Inside a skate wheel, two 608 bearings (bore 8 mm, 7 mm wide, inner ring 12.5 mm outside) sit with their outer faces 24 mm apart, their outer rings each 0.05 mm clear of hub shoulders that are 9.9 mm apart. Between the shoulders the hub has a bore of 12.5 mm at its narrowest, which keeps this part in line for the axle while the wheel is off. This part passes the axle screw's 2,500 N clamp from one inner ring to the other, so that the balls carry none of it, and it slides over a 7.95 mm axle when the wheel is fitted. It works outdoors in damp, and 200,000 are needed a year.

The clamp has to pass from ring to ring, so length matters most. The bearings leave 24 - 2 x 7 = 10 mm, and I make the sleeve 10 mm long. That is 0.1 mm more than the shoulders' distance, so the inner rings meet the sleeve before the outer rings can be squeezed.

It is aluminium 6061-T6, turned from drawn tube, with both ends faced square and the length held closely. The outside is 12 mm, just inside the inner ring's 12.5 mm, so it can't touch a seal or the outer ring. The 8.2 mm bore slides freely over the axle.

A 0.3 mm chamfer on the outer edges leaves about 49 mm² at the ends: 2,500 / 49 = 51 MPa, far below the alloy's yield of some 275 MPa. Under the clamp the sleeve shortens by less than 0.01 mm, so nearly all of the 0.1 mm remains.

The part in CadQuery (millimetres):

```python
"""Bearing spacer."""

import cadquery as cq

WHEEL_W = 24
BEARING_W = 7
SLEEVE_D, SLEEVE_BORE, SLEEVE_L, SLEEVE_EDGE = 12, 8.2, WHEEL_W - 2 * BEARING_W, 0.3  # bearing spacer
bore = SLEEVE_BORE
outside = SLEEVE_D
width = SLEEVE_L
edge = SLEEVE_EDGE

ring = cq.Workplane("XY").circle(outside / 2).extrude(width)
if edge:
    ring = ring.edges("%CIRCLE").chamfer(edge)
ring = ring.faces(">Z").workplane().hole(bore)

result = ring
```
